- Two equal gears carry a robot's last wrist drive sideways, 1:1, between parallel shafts 135 mm apart. 300 are needed a year.
- Datum: the outer face of each shaft's bearing, 25 x 47 mm. The gear may touch only its inner ring, 32 mm across. The cast floor is level with this face.
- Shaft: 25.01 mm, solid, 8 mm key from 2 to 42 mm, circlip groove at 44 mm.
- Cover: 52 mm from the datum. Side walls: 73 mm from each shaft's axis.
- Torque: 76 N m at peak, reversing, up to 1,781 rpm. The fit on the shaft should carry twice that without the key.
- Backlash 0.08 mm between the pair.
- The room is full of grease.

Equal gears on 135 mm centres have a 135 mm pitch circle; at module 3 that is 45 teeth and a 141 mm tip, 2.5 mm clear of the walls. At peak the teeth carry 76 / 0.0675 = 1.1 kN, light work for a 22 mm face.

A 33 mm collar, 4 mm long, rests on the inner ring and lifts the teeth off the cast floor. The keyway's corners lie 16.3 mm from the axis, so they would leave a closed collar only 0.2 mm of wall, and none at its chamfered edge. Such a sliver would harden right through and could break off into the gears. Before hardening, the keyway is therefore milled open through the collar's wall, 8 mm wide and 4 mm long. The collar can spare it because it only spaces the gear. Behind the teeth a 44 mm hub runs to the circlip at 44 mm, so the other 40 mm of the bore grip the shaft.

The bore is ground to 24.98 mm, 0.03 mm tight. Under the teeth alone, less the tenth of the bore that the keyway takes, this holds over 270 N m at a friction of 0.12, three and a half times the peak. The gear is 16MnCr5, turned, broached, milled, hobbed and case-hardened. The flanks are ground afterwards.

The model, in build123d:

```python
"""Transfer gear."""

import math
from dataclasses import dataclass
from build123d import *

UP = (0, 0, 1)
RIGHT = (0, 1, 0)
REAR = (1, 0, 0)
ON = (Align.CENTER, Align.CENTER, Align.MIN)
CUT = Mode.SUBTRACT
EDGE = 0.5
PITCH = {3: 0.5, 4: 0.7, 5: 0.8, 6: 1, 8: 1.25, 10: 1.5, 12: 1.75, 16: 2, 20: 2.5, 24: 3}
KEYS = {6: (6, 3.5, 2.8), 8: (7, 4, 3.3), 10: (8, 5, 3.3), 12: (8, 5, 3.3)}  # DIN 6885 width: height, depth in shaft, in hub
BACKLASH = 0.04
TAPER = math.tan(math.radians(20))  # of the lead-ins for lip seals and splines


def plane(origin, way):
    """The plane through origin that faces way."""
    return Plane(origin, RIGHT if abs(way[0]) > 0.9 else REAR, way)


def polar(radius, angle):
    return radius * math.cos(math.radians(angle)), radius * math.sin(math.radians(angle))


def shrunk(d):
    """The P7 bore of a hub that is warmed and shrunk on a shaft of d."""
    return d - (0.02 if d <= 30 else 0.03)


@dataclass(frozen=True)
class Holes:
    """Drilled, reamed or tapped holes. sink: diameter and depth of a counterbore; cone: diameter of a countersink; fine: pitch, if not coarse;
    jig: made in a jig, with a twist drill and a reamer that goes to the bottom."""
    at: list
    way: tuple
    d: float
    depth: float
    name: str
    kind: str = "drill"
    through: bool = True
    sink: tuple = None
    cone: float = None
    over: float = 0
    fine: float = None
    jig: bool = False

    @property
    def pitch(self):
        return self.fine or PITCH.get(self.d, 0)

    @property
    def drill(self):
        return {"tap": self.d - self.pitch, "ream": self.d - 0.3, "drill": self.d}[self.kind]

    @property
    def drilled(self):
        """How deep the drill's full diameter goes."""
        return self.depth + (0 if self.through else {"tap": 2 * self.pitch, "ream": 0 if self.jig else 0.6, "drill": 0}[self.kind])

    def section(self):
        r, core = self.d / 2, self.drill / 2
        floor = [(0, -self.depth), (r, -self.depth)]
        if not self.through:
            rim = [(core, -self.drilled), (core, -self.depth), (r, -self.depth)]
            floor = [(0, -self.drilled - core * math.tan(math.radians(31 if self.jig else 20))), *dict.fromkeys(rim)]
        mouth = [(r, self.over)]
        if self.sink:
            mouth = [(r, -self.sink[1]), (self.sink[0] / 2, -self.sink[1]), (self.sink[0] / 2, self.over)]
        if self.cone:
            mouth = [(r, r - self.cone / 2), (self.cone / 2, 0)]
        return [*floor, *mouth, (0, self.over)]


def spun(section):
    """The solid of an (r, z) section."""
    with BuildPart() as part:
        with BuildSketch(Plane.XZ):
            with BuildLine():
                Polyline(*section, close=True)
            make_face()
        revolve(axis=Axis.Z)
    return part.part


def machine(features):
    """Cuts faces, seats and holes into the part being built."""
    for feature in features:
        tool = spun(feature.section())
        with Locations(*[plane(at, feature.way) for at in (feature.at if isinstance(feature, Holes) else [feature.at])]):
            add(tool, mode=CUT)


def boss(at, way, d, height, mode=Mode.ADD, top=None):
    """A round boss or core that starts at `at` and runs along way; top is its far diameter."""
    with Locations(plane(at, way)):
        if top:
            Cone(d / 2, top / 2, height, align=ON, mode=mode)
        else:
            Cylinder(d / 2, height, align=ON, mode=mode)


def block(xs, ys, zs, radius=0, mode=Mode.ADD):
    """A block between three pairs of limits, its edges rounded."""
    solid = Solid.make_box(xs[1] - xs[0], ys[1] - ys[0], zs[1] - zs[0], Plane((xs[0], ys[0], zs[0])))
    add(solid.fillet(radius, solid.edges()) if radius else solid, mode=mode)


@dataclass(frozen=True)
class Round:
    """A turned piece along z from `start`. outside, inside: (diameter, z where it ends); grooves, and reliefs in its bore: (diameter, z, width);
    tapers, and mouths of its bore: (z of an edge, length of its lead-in)."""
    start: float
    outside: list
    inside: list = None
    grooves: tuple = ()
    reliefs: tuple = ()
    tapers: tuple = ()
    mouths: tuple = ()

    @property
    def end(self):
        return self.outside[-1][1]

    def side(self, steps, way):
        """The (r, z) corners of the outside (way 1) or the bore (way -1), each free edge chamfered."""
        corners, z = [], self.start
        edges = {at: (TAPER * length, length) for at, length in (self.tapers if way > 0 else self.mouths)}
        for k, (d, to) in enumerate(steps):
            r, first, last = d / 2, edges.get(z, (EDGE, EDGE)), edges.get(to, (EDGE, EDGE))
            rise = [way * (d - steps[j][0]) / 2 if 0 <= j < len(steps) else 2 * EDGE for j in (k - 1, k + 1)]
            corners += [(r - way * first[0], z), (r, z + first[1])] if r > 7 and rise[0] > 1.5 * EDGE else [(r, z)]
            corners += [(r, to - last[1]), (r - way * last[0], to)] if r > 7 and rise[1] > 1.5 * EDGE else [(r, to)]
            z = to
        return corners

    def section(self):
        return self.side(self.outside, 1) + self.side(self.inside or [(0, self.end)], -1)[::-1]


def turned(piece):
    """Revolves a Round into the part being built, and cuts its grooves and reliefs."""
    add(spun(piece.section()))
    for d, z, width in piece.grooves:
        add(spun([(d / 2, z), (d, z), (d, z + width), (d / 2, z + width)]), mode=CUT)
    for d, z, width in piece.reliefs:
        boss((0, 0, z), UP, d, width, CUT)


@dataclass(frozen=True)
class Keyway:
    """A keyway broached on the +x side of a bore of diameter d; twin: and a second one opposite."""
    d: float
    width: int
    start: float
    end: float
    twin: bool = False

    @property
    def reach(self):
        return self.d / 2 + KEYS[self.width][2]


def broached(keyway):
    block((-keyway.reach * keyway.twin, keyway.reach), (-keyway.width / 2, keyway.width / 2), (keyway.start, keyway.end), mode=CUT)


@dataclass(frozen=True)
class Teeth:
    """Involute teeth of 20 degrees from z = start to end, one of them centred on +x."""
    module: float
    count: int
    start: float = 0
    end: float = 0

    @property
    def radius(self):
        return self.module * self.count / 2

    @property
    def tip(self):
        return self.module * (self.count + 2)

    def half(self, r, count):
        """Half a tooth's angle at that radius, without backlash."""
        pressure, involute = math.radians(20), lambda a: math.tan(a) - a
        base = self.module * count / 2 * math.cos(pressure)
        return math.degrees(math.pi / 2 / count + involute(pressure) - involute(math.acos(min(base / r, 1))))

    def flank(self, count=None):
        """(radius, half the tooth's angle) from the root to past the tip."""
        count = count or self.count
        pitch = self.module * count / 2
        return [(r, self.half(r, count) - math.degrees(BACKLASH / 2 / pitch)) for r in (pitch + self.module * 2.5 * (k / 6 - 0.5) for k in range(7))]


def hobbed(teeth):
    """Cuts the tooth gaps into the part being built."""
    step, flank = 360 / teeth.count, teeth.flank()
    with BuildSketch() as gap:
        with BuildLine():
            near = Spline(*[polar(r, half) for r, half in flank])
            far = Spline(*[polar(r, step - half) for r, half in flank])
            Line(near @ 0, far @ 0)
            Line(near @ 1, far @ 1)
        make_face()
    cutter = Solid.extrude(Pos(0, 0, teeth.start) * gap.face(), (0, 0, teeth.end - teeth.start))
    add([Rot(0, 0, k * step) * cutter for k in range(teeth.count)], mode=CUT)


TRANSFER_TEETH = Teeth(3, 45, 4, 26)
TRANSFER_GEAR = Round(0, [(33, TRANSFER_TEETH.start), (TRANSFER_TEETH.tip, TRANSFER_TEETH.end), (44, 44)], [(shrunk(25), 44)])
TRANSFER_KEYWAY = Keyway(25, 8, 0, TRANSFER_GEAR.end)
blank = TRANSFER_GEAR
teeth = TRANSFER_TEETH
keyway = TRANSFER_KEYWAY
cuts = ()

with BuildPart() as part:
    turned(blank)
    hobbed(teeth)
    if keyway:
        broached(keyway)
        # Milled open through the collar, whose wall over the keyway would be a sliver
        block((0, blank.outside[0][0] / 2 + 1), (-keyway.width / 2, keyway.width / 2), (keyway.start, teeth.start), mode=CUT)
    machine(cuts)

result = part.part
```
